- Job: joins the top edges of a combat robot's two upright steel bulkheads, so that a sideways blow on the front one is shared with the rear one.
- Datum: midway between the bulkheads, level with their top edges; x across, y forward.
- Bulkheads: S355, 3 mm thick, 320 mm wide at the top, outer faces at y = −75 and +75. They are welded structure.
- Two plastic side covers hang below, each held by M3 screws from above at x = ±145, y = −45 and +58.
- A spinning bar sweeps back as far as y = 116.
- Load: up to 40 kN along x for about 3 ms, taken in shear between the bulkheads.
- Indoors, oiled steel, knocks from debris.
- The shop's tumbler takes pieces up to 300 mm.
- One a year.

The load is shear in a flat panel, so a flat sheet does the job. Through a row of two screw holes the panel offers 313 x 2 = 626 mm², and 40 kN gives 64 MPa. S355 yields in shear at about 205, so 2 mm is enough, and the same steel welds readily to the bulkheads.

The sheet is 320 mm wide, like the bulkheads, and 158 mm long. It overhangs the rear face by 3 mm and the front one by 5 mm, which gives each outer weld a corner to lie in. It ends 36 mm short of the bar's sweep.

It is laser-cut with all its holes. Four of 3.4 mm take the covers' M3 screws; seven more of the same size are spread over the middle. The corners are rounded by 2 mm. At 320 mm the plate is too long for the tumbler, so its edges are broken on the mill.

CAD program (CadQuery, mm):

```python
"""Top plate."""

import cadquery as cq

SIDES = (-1, 1)
TOP_X = 160
TOP_Y = (-78, 80)
TOP_T = 2
TOP_HOLES = ((-73, -42), (73, -42), (-73, 65), (73, 65), (0, -38), (0, 10), (0, 50))
COVER_SCREW_X = 145
COVER_SCREWS_Y = (-45, 58)
CLEAR = {3: 3.4, 4: 4.5, 5: 5.5, 6: 6.6, 8: 9, 10: 10.5}

result = (
    cq.Workplane("XY")
    .center(0, (TOP_Y[0] + TOP_Y[1]) / 2)
    .rect(2 * TOP_X, TOP_Y[1] - TOP_Y[0])
    .extrude(TOP_T)
    .edges("|Z")
    .fillet(2)
    .faces(">Z")
    .workplane(origin=(0, 0, TOP_T))
    .pushPoints([*TOP_HOLES, *[(s * COVER_SCREW_X, y) for s in SIDES for y in COVER_SCREWS_Y]])
    .hole(CLEAR[3])
)
```
